Design the fixed front part of a model aeroplane's horizontal tail. It sits on top of the fin and carries the elevator. Origin: the middle of the elevator's hinge line; x right, y forward, z up, mm.

- Fin: flat top at z −8, 18 wide. Two Ø4 tubes stand out of it at y 83 and 32, up to z 5.
- Elevator: 482 wide and 44 deep, swinging ±20°. Its flat top is at z 4, and its front edge falls back 14° above and below. Its front corners are cut back 26° from x ±220. Hinge leaves 12 × 10 × 1 at x ±70 and ±180.
- A carbon strip, 400 × 1.5 × 5, is available as stiffener.

With the elevator, the tail needs at least 0.055 m². At cruise it must press down with the elevator level. The worst load is 15 N, up or down, spread over the span. Make it light. We build 3,000 a year.

Pressing down with a level elevator calls for camber on the underside, so the top is flat and the curve lies below. That costs nothing in a bead-foam mould, and foam is light enough to stay solid at 10 mm thick, thinning to 6 mm at the tips.

The leading edge is 101 mm ahead of the hinge at the centre and sweeps back toward rounded tips. With the elevator the area is 0.061 m².

Half the load, 7.5 N, acts about 110 mm out and bends the centre with 0.8 N m. The strip stands on edge in a slot from below, between the fin's two tubes. Its 6.25 mm³ take that moment at about 130 MPa.

A raised fairing, 34 mm wide, gives a flat seat on the fin and enough depth for the tubes: their holes run 13.5 mm up and still leave foam above. The holes narrow from 4.4 to 4.1 mm, so the tubes start easily and end close. The rear edge falls back 14°, which with the elevator's 14° clears its 20°.

The model, in CadQuery:

```python
"""Tailplane, drawn at its place on the aircraft: the brief's origin, the middle of the hinge line, lies at (0, -928, 275) here."""

import math
import cadquery as cq

FOAM_DRAFT = 1.5
GLUE = 0.1  # room for glue round an inlaid piece
TRAILING_EDGE = 3  # thickness
UPPER_SKIN = [(100, 0), (90, 0.24), (80, 0.45), (70, 0.63), (60, 0.78), (50, 0.9), (40, 0.975), (30, 1), (20, 0.97), (15, 0.91), (10, 0.82), (5, 0.675), (2.5, 0.555), (1, 0.45), (0, 0.3)]
LOWER_SKIN = [(1, 0.18), (2.5, 0.125), (5, 0.08), (10, 0.035), (15, 0.013), (22, 0)]
FIN_ROD_D = 4
FIN_ROD_Y = (-845, -896)
FIN_ROD_Z = (28, 280)
TAIL_TOP, TAIL_SEAT = 279, 267
TAIL_SKIN = [(100, 0), (90, 0.35), (80, 0.6), (70, 0.77), (60, 0.88), (50, 0.95), (40, 0.99), *UPPER_SKIN[7:]]
TAIL_ROWS = [(0, -827, -972, 10, 0), (204, -855, -972, 9, 0), (218, -859, -972, 9, 0), (229, -865, -972, 8.5, 0), (236, -874, -972, 8, 0), (240, -885, -971, 7, 0), (241, -894, -970, 6, 0)]
FAIRING_ROWS = [(-823, 272, 279, 7, 276, 2.5, 2.5), (-827, 266, 282, 14, 276, 3, 3), (-845, 264, 285, 17, 276, 3, 4), (-875, 264, 285.5, 17, 276, 3, 4),
                (-905, 264, 284.5, 14, 276, 3, 4), (-918, 265, 283, 11, 276, 3, 3.5), (-922, 269, 281, 7, 276, 3, 3)]
ELEVATOR_Y, ELEVATOR_Z, ELEVATOR_X, ELEVATOR_RAKE, ELEVATOR_SLIT = -928, TAIL_TOP - 4, 220, 26, 2.5
ELEVATOR_HINGES = (-180, -70, 70, 180)
TAIL_STRIP_Y, TAIL_STRIP_Z, TAIL_STRIP = -878, TAIL_TOP - 9, (400, 1.5, 5)
HINGE_W = 12
HINGE_LEAF = 10
HINGE_T = 1
HINGE_GAP, HINGE_BEVEL = 1, 14
HINGE_SLOT, KNUCKLE_ROOM = (HINGE_W + 0.6, HINGE_T + 2 * GLUE), (1.6, 9)  # each leaf is glued into a slot on both faces; the knuckle lies in a notch: deep, high


def tan(degrees):
    return math.tan(math.radians(degrees))


def both_sides(edge):
    """A closed outline from its right half."""
    return [*edge, *((-u, v) for u, v in reversed(edge))]


def running_sum(steps):
    """The distance covered before each step and after the last."""
    run = [0.0]
    for step in steps:
        run.append(run[-1] + step)
    return run


def evenly(rows, count):
    """Rows at even steps, on curves that pass through the given ones and never overshoot them."""
    steps = [math.hypot(b[0] - a[0], max(abs(v - u) for u, v in zip(a[1:4], b[1:4]))) for a, b in zip(rows, rows[1:])]
    rates = [[(v - u) / h for u, v in zip(a, b)] for a, b, h in zip(rows, rows[1:], steps)]
    slopes = [rates[0], *([2 * p * q / (p + q) if p * q > 0 else 0 for p, q in zip(a, b)] for a, b in zip(rates, rates[1:])), rates[-1]]
    out = []
    for i in range(count):
        s, k = i * sum(steps) / (count - 1), 0
        while k < len(steps) - 1 and s > steps[k]:
            s, k = s - steps[k], k + 1
        t, h = s / steps[k], steps[k]
        out.append([(1 + 2 * t) * (1 - t) ** 2 * a + t * (1 - t) ** 2 * h * p + t * t * (3 - 2 * t) * b + t * t * (t - 1) * h * q
                    for a, b, p, q in zip(rows[k], rows[k + 1], slopes[k], slopes[k + 1])])
    return out


def flank(y, bottom, top, half, widest, below, above, hand=1):
    """One side of a cross-section, from keel to crown. It leaves the centre seam at the draft angle."""
    fine, lean = [], tan(FOAM_DRAFT)
    for k in range(401):
        turn = math.pi * (k / 400 - 0.5)
        high, power = (top - widest, above) if turn > 0 else (bottom - widest, below)
        x = half * math.cos(turn) ** (2 / power) if 0 < k < 400 else 0
        fine.append(cq.Vector(hand * x, y, widest + (high - math.copysign(lean * x, high)) * abs(math.sin(turn)) ** (2 / power)))
    run = running_sum((b - a).Length for a, b in zip(fine, fine[1:]))
    points = [fine[0]]
    for k in range(1, 16):
        s = run[-1] * k / 16
        i = sum(r <= s for r in run) - 1
        points.append(fine[i] + (fine[i + 1] - fine[i]) * ((s - run[i]) / (run[i + 1] - run[i])))
    points.append(fine[-1])
    ways = [cq.Vector(way * hand, 0, lean).normalized() * (run[-1] / 16) for way in (1, -1)]
    return cq.Edge.makeSpline(points, tangents=ways, parameters=[float(k) for k in range(17)], scale=False)


def streamlined(rows, count):
    """A smooth body along Y through its rows."""
    sections = [cq.Wire.assembleEdges([flank(*row), flank(*row, hand=-1)]) for row in evenly(rows, count)]
    return cq.Workplane(obj=cq.Solid.makeLoft(sections))


def skin_points(row, skin):
    """(y, height over the flat side) of a flat-sided aerofoil."""
    _, front, rear, thick, rise = row
    return [(front + (rear - front) * c / 100, rise + thick * h + TRAILING_EDGE * (c / 100) ** 3 * (skin is not LOWER_SKIN)) for c, h in skin]


def aerofoil(row, z, hand=1):
    """The section with its flat side at z and its cambered side below."""
    points = [cq.Vector(hand * row[0], y, z - h) for y, h in skin_points(row, TAIL_SKIN) + skin_points(row, LOWER_SKIN)]
    shares = [(c / 100, 0.12 * h) for c, h in TAIL_SKIN + LOWER_SKIN]
    heel = cq.Vector(hand * row[0], row[2], z - row[4])
    skin = cq.Edge.makeSpline(points, parameters=running_sum(math.dist(a, b) for a, b in zip(shares, shares[1:])))
    return cq.Wire.assembleEdges([skin, cq.Edge.makeLine(points[-1], heel), cq.Edge.makeLine(heel, points[0])])


def hinge_bevel(length):
    """All that lies behind the V-faced edge ahead of the hinge line."""
    edge, lean = HINGE_GAP / 2, 30 * tan(HINGE_BEVEL)
    outline = [(edge, 0), (edge + lean, 30), (-70, 30), (-70, -30), (edge + lean, -30)]
    return (
        cq.Workplane("YZ", origin=(-length / 2, ELEVATOR_Y, ELEVATOR_Z))
        .polyline(outline).close()
        .extrude(length)
    )


def hinge_slot(x):
    """Slot for a hinge leaf ahead of the hinge line, with room for the knuckle."""
    (w, t), (deep, high), end = (size / 2 for size in HINGE_SLOT), KNUCKLE_ROOM, HINGE_LEAF + 0.3
    edge = [(t, end), (t + 0.08, deep), (high / 2, deep), (high / 2, 0)]
    return (
        cq.Workplane("YZ", origin=(x - w, ELEVATOR_Y, ELEVATOR_Z))
        .polyline([(y, z) for z, y in both_sides(edge)]).close()
        .extrude(2 * w)
    )


def tail_skin():
    left = [aerofoil(row, TAIL_TOP, -1) for row in reversed(TAIL_ROWS[1:])]
    return cq.Workplane(obj=cq.Solid.makeLoft(left + [aerofoil(row, TAIL_TOP) for row in TAIL_ROWS], True))


def elevator_outline(room):
    """The elevator's outline from above, with room round it: its front corners are raked."""
    run, slit = 30, room / math.cos(math.radians(ELEVATOR_RAKE))
    return both_sides([
        (ELEVATOR_X - run, ELEVATOR_Y + run * tan(ELEVATOR_RAKE) + slit),
        (ELEVATOR_X + run, ELEVATOR_Y - run * tan(ELEVATOR_RAKE) + slit),
        (ELEVATOR_X + run, -990),
    ])


def elevator_plan(gap):
    depth = 24
    return (
        cq.Workplane("XY", origin=(0, 0, TAIL_SEAT - 4))
        .polyline(elevator_outline(gap / 2)).close()
        .workplane(offset=depth)
        .polyline(elevator_outline(gap / 2 + depth * tan(0.5))).close()
        .loft(ruled=True)
    )


def strip_pocket():
    l, w = (size + 2 * GLUE for size in TAIL_STRIP[:2])
    depth = TAIL_STRIP[2] + 5
    spread = 2 * depth * tan(FOAM_DRAFT)
    return (
        cq.Workplane("XY", origin=(0, TAIL_STRIP_Y, TAIL_STRIP_Z + TAIL_STRIP[2] - depth))
        .rect(l + spread, w + spread)
        .workplane(offset=depth)
        .rect(l, w)
        .loft(ruled=True)
    )


def rod_pocket(y):
    bottom, top = TAIL_SEAT - 1, FIN_ROD_Z[1] + 0.5
    return cq.Workplane(obj=cq.Solid.makeCone(
        (FIN_ROD_D + 0.4) / 2, (FIN_ROD_D + GLUE) / 2, top - bottom, cq.Vector(0, y, bottom), cq.Vector(0, 0, 1)
    ))


below_seat = cq.Workplane("XY", origin=(0, -880, TAIL_SEAT)).rect(600, 300).extrude(-20)

tailplane = (
    tail_skin()
    .union(streamlined(FAIRING_ROWS, 16))
    .cut(below_seat)
    .cut(hinge_bevel(500).intersect(elevator_plan(ELEVATOR_SLIT)))
    .cut(strip_pocket())
)
for y in FIN_ROD_Y:
    tailplane = tailplane.cut(rod_pocket(y))
for x in ELEVATOR_HINGES:
    tailplane = tailplane.cut(hinge_slot(x))

result = tailplane
```
